Sixty cross walls a year are needed for the pod of an unmanned aircraft, each standing on the landing-gear block between the battery bay and the avionics, where the pod is 253 mm wide inside and rises 196 mm above the block. From the block's top and the pod's middle, the wall meets two pockets in the block, 24.3 × 4.3 mm, 6.5 mm deep and centred 45 mm each side; two side rails, 4 mm thick with inner faces 152 mm apart, whose tabs lie 81 to 99 and 113 to 131 mm up; and two battery sockets with 34 × 15 mm bodies, 33 mm each side and 138 mm up. Thin leads pass 100 mm each side, 108 mm up, and a hard landing sends up to 2 kN upward from the block, half of it above each of the gear's two pads, 67 mm each side.

Everything here lies in one plane, so a laser-cut sheet does the job. I use 4 mm plywood, which is light, bonds well and does not conduct beside the battery sockets. Varnish keeps damp out.

The outline follows the pod's inside with room for glue. Two tabs drop into the block's pockets and locate the wall, and four slots take the rails' tabs with 0.3 mm of play that the glue fills. The sockets sit in windows of 34.3 × 15.3 mm, and the leads pass through 16 mm holes.

A slot of 100 × 50 mm takes weight out of the lower half. It leaves a strip 76 mm wide at each side, so that the landing load rises straight through solid wall. The load stands 21 mm inside the strip's middle, and the most that the strip sees is 1,000 / (76 × 4) + 1,000 × 21 / (4 × 76² / 6) = 9 MPa in compression, at the slot's edge, which plywood bears easily. A slot of 180 × 50 mm would save another 11 g, but the load would rise under it and have to reach the middle of a strip only 36 mm wide, 41 mm further out. Alone, the bar under the slot, 18 mm high, would see 1,000 × 41 / (4 × 18² / 6) = 190 MPa in bending, several times what plywood bears. The nylon block below would share the bending, but I can't count on enough of it, least of all in the heat. There is a second slot of 60 × 18 mm near the top.

CAD program (build123d, mm):

```python
"""Main bulkhead, drawn flat: x runs across from the pod's middle, and y up from the ground, so that the gear block's top lies at y = 207."""

import math
from functools import cache
from build123d import *

POD_WALL = 1.4
PLY = 4  # bulkheads, rails and trays
BOND = 0.1  # glue line
PLAY = 0.3  # across a sintered or laser-cut seat; one that is bonded fills with glue
POD = [
    (-649, 3, 245, 251, 248, 2, 2),
    (-646, 16, 235, 262, 248, 2, 2.1),
    (-634, 35, 220, 279, 248, 2.1, 2.3),
    (-600, 62, 200, 303, 248, 2.2, 2.7),
    (-550, 85, 184, 326, 248, 2.3, 3.3),
    (-480, 106, 174, 349, 249, 2.5, 4),
    (-380, 122, 171, 372, 250, 2.7, 4.7),
    (-250, 128, 171, 393, 252, 2.8, 5),
    (-100, 128, 171, 411, 255, 3, 5),
    (50, 127, 171, 411, 258, 3, 5),
    (150, 121, 173, 401, 264, 3, 4.8),
    (250, 108, 183, 384, 273, 2.9, 4),
    (350, 82, 208, 362, 287, 2.5, 3.1),
    (420, 55, 241, 346, 297, 2.1, 2.3),
    (460, 36, 265, 337, 301, 2, 2),
]
POD_DRAFT = 0.03  # its roof falls from the middle seam
FRAME_TOP = 207
BULKHEAD_Y = -176
BULKHEAD_TAB, RAIL_TABS = (45, 24, 6), ((288, 306), (320, 338))  # into the gear block: x, width, depth; the side rails' into the bulkhead
BATTERY_SOCKET_AT, BATTERY_SOCKET = (33, 345), (34, 15)
RAIL_X = 76
BULKHEAD_WIRE_HOLE = (100, 315)
LEFT = 1
RIGHT = -1


def eased(rows, count):
    """Rows at even steps along curves that pass through the given ones without overshooting them."""
    steps = [math.hypot(b[0] - a[0], max(abs(v - u) for u, v in zip(a[1:4], b[1:4]))) for a, b in zip(rows, rows[1:])]
    rates = [[(v - u) / h for u, v in zip(a, b)] for a, b, h in zip(rows, rows[1:], steps)]
    slopes = [rates[0], *([2 * p * q / (p + q) if p * q > 0 else 0 for p, q in zip(a, b)] for a, b in zip(rates, rates[1:])), rates[-1]]
    out = []
    for i in range(count):
        s, k = i * sum(steps) / (count - 1), 0
        while k < len(steps) - 1 and s > steps[k]:
            s, k = s - steps[k], k + 1
        t, h = s / steps[k], steps[k]
        out.append([(1 + 2 * t) * (1 - t) ** 2 * a + t * (1 - t) ** 2 * h * p + t * t * (3 - 2 * t) * b + t * t * (t - 1) * h * q
                    for a, b, p, q in zip(rows[k], rows[k + 1], slopes[k], slopes[k + 1])])
    return out


def hull_point(row, angle, ridge):
    y, half, bottom, top, mid, above, below = row
    c, s = math.cos(angle), math.sin(angle)
    high, n = (top - mid, above) if s > 0 else (mid - bottom, below)
    r = (abs(c) ** n + abs(s) ** n) ** (-1 / n)
    return Vector(half * r * c, y, mid + high * r * s - ridge * (above - 2) * half * r * abs(c) * max(s, 0))


def hull(rows, wall=0.0, count=36, around=36, ridge=0.0):
    """A smooth body along Y through rows; with wall, the room inside it. A room runs on past a wide end."""
    rows = eased(rows, count)
    grid = [[hull_point(row, 2 * math.pi * k / around, ridge) for k in range(around)] for row in rows]
    rings = []
    for i, ring in enumerate(grid):
        before, after = grid[max(i - 1, 0)], grid[min(i + 1, count - 1)]
        points = [p - (after[k] - before[k]).cross(ring[(k + 1) % around] - ring[k - 1]).normalized() * wall for k, p in enumerate(ring)]
        if wall and i in (0, count - 1):
            inward = 1 if i == 0 else -1
            if rows[i][1] < 5:
                points = [p + Vector(0, inward * wall, 0) for p in ring]
            else:
                ways = [a - b for a, b in zip(after, before)]
                points = [p + way * ((rows[i][0] - inward * 0.5 - p.Y) / way.Y) for p, way in zip(points, ways)]
        rings.append(Wire([Edge.make_spline(points, periodic=True, parameters=list(range(around + 1)))]))
    return Solid.make_loft(rings)


@cache
def pod(wall=0.0):
    return hull(POD, wall, 44, 40, POD_DRAFT)


ADD = Mode.ADD
CUT = Mode.SUBTRACT
HERE = Location()
DOWN = Vector(0, 0, -1)


def block(x0, x1, y0, y1, z0, z1, mode=ADD, at=HERE):
    with Locations(at * Pos(x0, y0, z0)):
        Box(x1 - x0, y1 - y0, z1 - z0, align=Align.MIN, mode=mode)


def post(d, z0, z1, at=HERE, mode=ADD):
    """A cylinder on the z axis of a place."""
    with Locations(at * Pos(0, 0, (z0 + z1) / 2)):
        Cylinder(d / 2, abs(z1 - z0), mode=mode)


def slab(width, length, z0, z1, r, at=HERE, mode=ADD):
    """A plate with round corners."""
    with BuildSketch(Plane(at * Pos(0, 0, z0)), mode=Mode.PRIVATE) as outline:
        RectangleRounded(width, length, r)
    extrude(outline.sketch, z1 - z0, mode=mode)


LINING = POD_WALL + 1.5 * BOND  # frames lie this far under the pod's skin
BULKHEAD = Pos(0, BULKHEAD_Y + PLY, 0) * Rot(90, 0, 0)  # a plate's x is X, and its y is Z

outline = pod(LINING) & Face.make_rect(600, 1000, Plane(BULKHEAD * Pos(0, 0, PLY)))
with BuildPart() as bulkhead:
    extrude((BULKHEAD.inverse() * outline).faces()[0], PLY, dir=DOWN)
    block(-200, 200, 0, FRAME_TOP, -1, PLY + 1, CUT)
    slab(100, 50, 0, PLY, 15, Pos(0, 250, 0), CUT)  # the landing gear's load rises on both sides of it
    for side in (LEFT, RIGHT):
        x, width, deep = BULKHEAD_TAB
        block(side * x - width / 2, side * x + width / 2, FRAME_TOP - deep, FRAME_TOP, 0, PLY)
        for z0, z1 in RAIL_TABS:
            with Locations((side * (RAIL_X + PLY / 2), (z0 + z1) / 2, 0)):
                Box(PLY + PLAY, z1 - z0 + PLAY, 3 * PLY, mode=CUT)
        slab(BATTERY_SOCKET[0] + PLAY, BATTERY_SOCKET[1] + PLAY, 0, PLY, 2, Pos(side * BATTERY_SOCKET_AT[0], BATTERY_SOCKET_AT[1], 0), CUT)
        post(16, 0, PLY, Pos(side * BULKHEAD_WIRE_HOLE[0], BULKHEAD_WIRE_HOLE[1], 0), CUT)
    slab(60, 18, 0, PLY, 8, Pos(0, 377, 0), CUT)

result = bulkhead.part
```
